For an indoor robot hand with visible, painted fingers: the link between a finger's middle joint and its tip joint. Four a year. Datum: the middle joint's axis, z along the finger, x along the axis, -y toward the palm.

- Middle joint: a metal web, 12 mm wide in y, spans the block's foot from z = 13.6 to 15.6. Screws of 2.2 mm come up through it at x = ±4.5.
- Tip joint: a parallel axis at z = 35. The tip has two cheeks, 16 mm apart inside and 24 mm outside, with ends rounded to an 11 mm radius. It turns 0 to 80° toward the palm.
- A brass bush, 4.95 mm across and 15.7 mm long, carries the tip's pin.
- The previous link stops this one 5° past straight by meeting its foot at z = 13, on the back.
- A lever on the tip's cheek passes the block's side from x = -12 outward. A rod at x = -15 works it.
- Load: 2.5 N at the fingertip, and about 16 N on the bush. Most of that comes from the rod, which pushes with about 14 N.
- Keep the link light. It should match a finger 22 mm thick.

Cherry, sawn to 23 × 22 mm with 5 mm corners and then routed, is light, takes paint and is strong enough. On the bush, 16 N over 5 × 15 mm is 0.2 MPa on average. The rod's 14 N, 15 mm to the side, also tilts the bush with 210 N mm, which adds 6 × 210 / (5 × 15²) = 1.1 MPa at its ends. Cherry bears these 1.3 MPa: even across the grain it takes about 4.8 MPa.

A 15 mm tongue goes between the tip's cheeks with 0.5 mm on each side. Its end is rounded to 11 mm about the tip axis, like the cheeks, so the finger's outline stays whole as it bends. The bush is glued into a 5 mm hole, with 8.5 mm of wood around it across the finger.

Beside the tongue, the shoulders are hollowed to an 11.6 mm radius, so the cheeks turn 0.6 mm clear of them. The shoulder is lower on the palm side, where the tip folds in.

At the foot, a groove 12.2 mm wide locates the web, so the two screws only have to clamp. Their 1.6 mm pilot holes are 13 mm deep and end short of the bush. The wood either side of the groove reaches z = 13 and, on the back, meets the stop.

The model, in CadQuery:

```python
"""Middle block."""

import math

import cadquery as cq

WOOD_PILOT = 1.6
SHEET = 2
YOKE_W, YOKE_WEB, YOKE_SCREWS = 12, 13.6, (-4.5, 4.5)
YOKE_TOP = YOKE_WEB + SHEET
MIDDLE_L = 35
FINGER_W, TIP_W, FINGER_T = 23, 24, 22
ROOT_R = 5
BLOCK_START = 13
GROOVE_W = YOKE_W + 0.2
YOKE_PILOT_DEPTH = 13
TONGUE_W = 15
JOINT_ROOM = 11.6
SHOULDER = (-10.6, -8)
PIN_BUSH_HOLE = 5


def finger_section(z, w, r, length, t=FINGER_T):
    return (
        cq.Workplane("XY", origin=(0, 0, z))
        .box(w, t, length, centered=(True, True, False))
        .edges("|Z")
        .fillet(r)
    )


def yoke_seat():
    # What a wooden block gives up for its yoke: a groove that locates the web, and two pilot holes
    groove = cq.Workplane("XY").box(2 * TIP_W, GROOVE_W, YOKE_TOP, centered=(True, True, False))
    pilots = (
        cq.Workplane("XY", origin=(0, 0, YOKE_TOP))
        .pushPoints([(x, 0) for x in YOKE_SCREWS])
        .circle(WOOD_PILOT / 2)
        .extrude(YOKE_PILOT_DEPTH)
    )
    return groove.union(pilots)


def shoulder():
    """The middle block beside its tongue: it hugs the cheeks of the tip, and lets them turn toward the palm."""
    half, (front, back) = FINGER_T / 2, SHOULDER
    bottom = MIDDLE_L - JOINT_ROOM
    # The front slope rises from the bottom of the joint room and leaves its circle at this fraction
    rise = JOINT_ROOM + front
    t = 2 * JOINT_ROOM * rise / (half**2 + rise**2)
    return (
        cq.Workplane("YZ")
        .moveTo(-half, BLOCK_START)
        .lineTo(half, BLOCK_START)
        .lineTo(half, MIDDLE_L + back)
        .lineTo(math.sqrt(JOINT_ROOM**2 - back**2), MIDDLE_L + back)
        .threePointArc((0, bottom), (-half * t, bottom + rise * t))
        .lineTo(-half, MIDDLE_L + front)
        .close()
        .extrude(FINGER_W / 2, both=True)
    )


tongue = (
    cq.Workplane("YZ")
    .moveTo(-FINGER_T / 2, BLOCK_START)
    .lineTo(FINGER_T / 2, BLOCK_START)
    .lineTo(FINGER_T / 2, MIDDLE_L)
    .threePointArc((0, MIDDLE_L + FINGER_T / 2), (-FINGER_T / 2, MIDDLE_L))
    .close()
    .extrude(TONGUE_W / 2, both=True)
)

pin_hole = (
    cq.Workplane("YZ")
    .center(0, MIDDLE_L)
    .circle(PIN_BUSH_HOLE / 2)
    .extrude(TONGUE_W, both=True)
)

result = (
    tongue.union(shoulder())
    .intersect(finger_section(BLOCK_START, FINGER_W, ROOT_R, MIDDLE_L))
    .cut(yoke_seat())
    .cut(pin_hole)
)
```
